- Steers a wound spring-steel tape as it runs out of a small satellite to become a boom.
- The tape is 16 mm wide and 0.1 thick. It runs past once, 1.13 m at about 0.3 m/s, and leans on the roller with under 1 N.
- The roller turns on a fixed 3 mm steel pin, whose axis is 3.6 mm from the tape's near face.
- It sits between two plates 17 mm apart, centred on the tape.
- Vacuum, -20 to +30 °C, after months in storage. No oil or grease may reach the tape.
- The tape has little push to spare, so drag counts.
- Four in each satellite, 8 a year.

With no lubricant allowed and little force to spare, the roller has to slide on its pin dry. PTFE does that against steel, and under 1 N for a metre of travel its softness doesn't matter. I turn it from rod and ream the bore.

The outside is 7 mm, which leaves 0.1 to the tape: it touches only when the tape leans over. The bore is 3.1 on the 3 mm pin. PTFE shrinks by about 0.5% from room temperature to -20 °C, so the bore closes by roughly 0.015 mm and stays free.

At 16.6 mm it is longer than the tape is wide, so no edge of the tape runs off its end, and 0.4 mm is left between the plates. All edges are chamfered 0.3, so that no burr drags on pin or plates.

CAD program (CadQuery, mm):

```python
"""Guide roller."""

import cadquery as cq

LEAD_IN = 0.3
PLAY = 0.1
ROLLER_D = 7
ROLLER_L = 16.6
PIN_D = 3

roller = (
    cq.Workplane("XY")
    .circle(ROLLER_D / 2)
    .circle((PIN_D + PLAY) / 2)
    .extrude(ROLLER_L)
    .faces("<Z or >Z")
    .edges()
    .chamfer(LEAD_IN)
)

result = roller
```
